- Purpose: a pivot pin held at one end only. Five per robot carry the ends of levelling rods and the foot of a spring balancer; 3,000 a year.
- Stack along the pin, in mm from the lug's outer face: lug 0 to 40, bored 40; loose spacer 40 to 56; roller bearing 56 to 84, bore 40; self-locking nut M40 x 1.5, 9 thick, from 84.
- A cap closes the bearing's housing; its inside is at 97.5.
- The pin goes in from the lug's outer side and must not turn or pass through.
- Worst load: 24 kN across the pin at the bearing's middle, at the balancer. It falls to 6 kN and rises again as the arm moves.
- Greased inside, dusty outside.

The pin is a cantilever, so bending at the lug's inner face decides. The bearing's middle is 30 mm from it: 24,000 x 30 / 6,283 mm³ = 115 MPa in a 40 mm section. Tempered 42CrMo4 bears that load cycle with room to spare.

Two fits share one nominal diameter. The first 36 mm are 0.05 mm over 40 and grip the lug, so the pin cannot turn. The rest is only 0.015 over; it passes the lug with a light press and then seats the bearing.

A head 50 mm across and 5 thick stops the pin at the lug. From there the nut clamps bearing, spacer and lug together. The end lies at 96 mm, 1.5 short of the cap.

It is turned from tempered bar and ground.

CAD program (OpenSCAD, mm):

```openscad
// Rod pin.

$fn = 96;

PIN = 40;
BEARING_WIDE = 28;
SNUG = 0.015;  // journals m5
PRESS = 0.05;  // pins in their lugs
SPACER = 16;
SPACER_D = 50;
LUG = 40;
PIN_HEAD = SPACER_D;
PIN_HEAD_THICK = 5;

// A length of one diameter with broken edges.
function plain(d, z0, z1, edge = 0.5) =
    [[d - 2 * edge, z0], [d, z0 + edge], [d, z1 - edge], [d - 2 * edge, z1]];

// The relief and the thread M40 x 1.5 for a lock nut that bears at z.
function nut_end(z) =
    [[PIN + SNUG, z - 4], [PIN - 2.4, z - 4], [PIN - 2.4, z], [PIN, z], [PIN, z + 11], [PIN - 2.4, z + 12]];

PIN_ROOT = [
    each plain(PIN_HEAD, -PIN_HEAD_THICK, 0),
    [PIN + PRESS, 0],
    [PIN + PRESS, LUG - 4],
    [PIN + SNUG, LUG - 4]
];

// Corners (diameter, z), revolved about Z.
module lathe(outside) {
    rotate_extrude()
        polygon([
            [0, outside[0][1]],
            for (c = outside) [c[0] / 2, c[1]],
            [0, outside[len(outside) - 1][1]]
        ]);
}

lathe([each PIN_ROOT, each nut_end(LUG + SPACER + BEARING_WIDE)]);
```
